The head of a shoulder-worn robot needs its main housing, 50 a year, to live in sun and doorways. From the middle of the front face in mm, a clear window 80x42x1 sits inside the face, with a screen picture 49x37 at the centre, a lens 35.5 to the robot's left and a microphone 35.5 to its right; an inner carrier seats 11 back on four M2 points at ±43.3 across and ±10 high; the rear cover, 98x60 with 12 corners, meets it 50.5 back, with lips that reach 2.5 in along the walls, on M1.6 points at (±28.5, 25) and (±41, -20.5); below, 30 down and 23 back, is the neck axis: a 2 thick deck with a 24 hole, its keyway 4.4 wide and 1.5 deep at the rear, and three evenly spaced M2.5 screws at 18.5 radius, one rearmost; cables of 3.6 and 2.6 come up through it and must be tied. The top takes 50 N from the side or behind, or 100 N downward.

Knocks decide this box, since they all leave through its floor. It is printed in ASA, face down, which gives a clean front but makes a blow from behind bend the chin across its layers. So the walls are 2 mm, the floor is 3.6 mm over the neck, and a blend 70 mm wide fills the corner between floor and tapered front.

A keyed spigot, 23.6 mm across and 1.8 mm long, places the head on the neck one way only. Three heat-set inserts in the floor take the screws. The 20 mm cable hole flares upward, so the cables don't rub on an edge, and an eye under the roof holds their tie.

The face has a 51 x 38 mm opening for the screen, 8 mm for the lens and 2 mm for the microphone. The screw bosses run out to the walls, and those for the cover slope in, so they print without hanging in the air. Each side has a dished ear, 4 mm proud.

The part in build123d (millimetres):

```python
"""Head shell. From the middle of the front face, x points to the robot's right, y up and z rearward."""

from build123d import *

WALL, GAP = 2, 0.2
PASSAGE = 20
PASSAGE_MOUTH = 1
HEAD_SCREW_RADIUS, SPIGOT, SPIGOT_KEY = 18.5, 23.6, (4, 1.5)
TIE_POST = (6.4, 2)
TIE_EYE, TIE_EYE_Z, TIE_TUNNEL = 8, 39, 1.6
HEAD_WIDTH, HEAD_HEIGHT, HEAD_CORNER = 98, 60, 12
HEAD_DEPTH, HEAD_AXIS = 54, 23
TAPER_DEPTH, TAPER_INSET = 9.5, 7
FLOOR, FLOOR_WIDTH = 3.6, 54  # thicker over the neck
CHIN_WIDTH, CHIN_DEPTH = 70, 16  # the floor is blended into the tapered chin so wide, and from so far back
COVER = 3.5
COVER_LIP = 2.5
RIB = 1.6
SEAM = HEAD_DEPTH - COVER
COVER_SCREWS = [(side * x, y) for x, y in ((28.5, 25), (41, -20.5)) for side in (-1, 1)]
EAR_BASE, EAR_RIM, EAR_PROUD, EAR_BLEND, EAR_SPOT = 26, 23, 4, 2, (-3, 27.5)
EAR_DISH, EAR_DISH_DEPTH = 20, 3.4
SCREEN_OPENING, LENS_OPENING, MIC_PORT = (51, 38), 8, 2
CAMERA_X = -35.5
MIC_X = 35.5
CARRIER_SEAT = 11
CARRIER_SCREWS = [(x, y) for x in (-43.3, 43.3) for y in (-10, 10)]
INSERT_HOLE, INSERT_LENGTH = {1.6: 2.6, 2: 3, 2.5: 3.5}, {1.6: 3, 2: 3, 2.5: 4}
BOSS = 7
UP, DOWN = (Align.CENTER, Align.CENTER, Align.MIN), (Align.CENTER, Align.CENTER, Align.MAX)
HEAD_SCREWS = [Rot(0, 0, angle) * Pos(HEAD_SCREW_RADIUS, 0) for angle in (30, 150, 270)]
AT_TIE_EYE = Location(Plane((0, HEAD_HEIGHT / 2 - WALL - TIE_TUNNEL - TIE_POST[1] / 2, TIE_EYE_Z), x_dir=(0, 0, 1), z_dir=(1, 0, 0)))


def head_outline(inset, z):
    with BuildSketch(Plane.XY.offset(z)) as outline:
        RectangleRounded(HEAD_WIDTH - 2 * inset, HEAD_HEIGHT - 2 * inset, HEAD_CORNER - inset)
    return outline.sketch


def wall_boss(x, y, heading, z, shift=0):
    """The outline of a screw boss that runs out to the head's wall."""
    with BuildSketch(Plane.XY.offset(z)) as boss:
        with Locations(Pos(x, y) * Rot(0, 0, heading) * Pos(shift + 4, 0)):
            SlotCenterToCenter(8, 6)
    return boss.sketch


floor = Location((0, -HEAD_HEIGHT / 2, HEAD_AXIS), (-90, 0, 0))
with BuildPart() as room:
    loft([head_outline(TAPER_INSET + 1, WALL), head_outline(WALL, TAPER_DEPTH + 0.7)], ruled=True)
    extrude(head_outline(WALL, TAPER_DEPTH + 0.7), SEAM)
    for (x, y), heading in zip(COVER_SCREWS, (90, 90, 212, -32)):
        extrude(wall_boss(x, y, heading, SEAM - 6), 6, mode=Mode.SUBTRACT)
        loft([wall_boss(x, y, heading, SEAM - 6), wall_boss(x, y, heading, SEAM - 16, 9)], mode=Mode.SUBTRACT)
    for x, y in CARRIER_SCREWS:
        extrude(wall_boss(x, y, 0 if x > 0 else 180, 0), CARRIER_SEAT, mode=Mode.SUBTRACT)
    with Locations((0, -HEAD_HEIGHT / 2)):
        Box(FLOOR_WIDTH, FLOOR, SEAM - COVER_LIP - 2 * GAP, align=(Align.CENTER, Align.MIN, Align.MIN), mode=Mode.SUBTRACT)
    # A knock on the head bends the chin across its layers, so a blend fills the corner to the floor
    with BuildSketch(Plane.YZ):
        with Locations((-HEAD_HEIGHT / 2, 0)):
            Polygon((0, WALL), (TAPER_INSET, WALL), (FLOOR, CHIN_DEPTH), (0, CHIN_DEPTH), align=None)
    extrude(amount=CHIN_WIDTH / 2, both=True, mode=Mode.SUBTRACT)
    with Locations(*[floor * place for place in HEAD_SCREWS]):
        Cylinder(BOSS / 2, INSERT_LENGTH[2.5] + 1.5, align=UP, mode=Mode.SUBTRACT)
with BuildPart() as shell:
    loft([head_outline(TAPER_INSET, 0), head_outline(0, TAPER_DEPTH)], ruled=True)
    extrude(head_outline(0, TAPER_DEPTH), SEAM - TAPER_DEPTH)
    chamfer(shell.edges().group_by(Axis.Z)[-1], 0.3)
    add(room.part, mode=Mode.SUBTRACT)
    # Eye for the cables' tie: a bar between two ramps
    with BuildSketch(Plane(AT_TIE_EYE)):
        SlotOverall(*TIE_POST)
    extrude(amount=TIE_EYE / 2, both=True)
    for side in (-1, 1):
        with BuildSketch(Plane(AT_TIE_EYE).offset(side * (TIE_EYE / 2 - RIB / 2))):
            with Locations((0, -TIE_TUNNEL - TIE_POST[1] / 2)):
                Trapezoid(TIE_POST[0] + 2 * (TIE_TUNNEL + TIE_POST[1]), TIE_TUNNEL + TIE_POST[1], 45, align=(Align.CENTER, Align.MIN))
        extrude(amount=WALL / 2, both=True)
    # Ears: a blended boss with a dished centre
    for side in (-1, 1):
        axis = Axis((side * HEAD_WIDTH / 2, *EAR_SPOT), (side, 0, 0))
        with BuildSketch(Plane(axis.position, x_dir=(0, 0, 1), z_dir=(0, side, 0))) as ear:
            with BuildLine():
                Polyline((0, EAR_PROUD - EAR_DISH_DEPTH), (0, 0), (EAR_BASE / 2, 0), (EAR_RIM / 2, EAR_PROUD), (EAR_DISH / 2, EAR_PROUD))
                TangentArc((0, EAR_PROUD - EAR_DISH_DEPTH), (EAR_DISH / 2, EAR_PROUD), tangent=(1, 0))
            make_face()
            fillet(ear.vertices().group_by(Axis.Y)[-1], 1.2)
        revolve(axis=axis)
    fillet([e for e in shell.edges().filter_by(GeomType.CIRCLE) if abs(e.radius - EAR_BASE / 2) < 0.01], EAR_BLEND)
    # Openings of the face for screen, lens and microphone
    with BuildSketch():
        RectangleRounded(*SCREEN_OPENING, 2)
        with Locations((CAMERA_X, 0)):
            Circle(LENS_OPENING / 2)
        with Locations((MIC_X, 0)):
            Circle(MIC_PORT / 2)
    extrude(amount=WALL, mode=Mode.SUBTRACT)
    # Keyed spigot into the neck's deck, round the cable hole
    with BuildSketch(Plane(floor)):
        Circle(SPIGOT / 2)
        with Locations((0, -SPIGOT / 2)):
            Rectangle(SPIGOT_KEY[0], 2 * SPIGOT_KEY[1])
    extrude(amount=GAP - WALL)
    with Locations(floor * Pos(0, 0, FLOOR - PASSAGE_MOUTH)):
        Cylinder(PASSAGE / 2, FLOOR + WALL, align=DOWN, mode=Mode.SUBTRACT)
        Cone(PASSAGE / 2, PASSAGE / 2 + FLOOR, FLOOR, align=UP, mode=Mode.SUBTRACT)
    with Locations(*[floor * place for place in HEAD_SCREWS]):
        Cylinder(INSERT_HOLE[2.5] / 2, BOSS, align=UP, mode=Mode.SUBTRACT)
    for spots, z, size in ((COVER_SCREWS, SEAM, 1.6), (CARRIER_SCREWS, CARRIER_SEAT, 2)):
        with Locations(*[(x, y, z) for x, y in spots]):
            Cylinder(INSERT_HOLE[size] / 2, INSERT_LENGTH[size] + 1, align=DOWN, mode=Mode.SUBTRACT)

result = shell.part
```
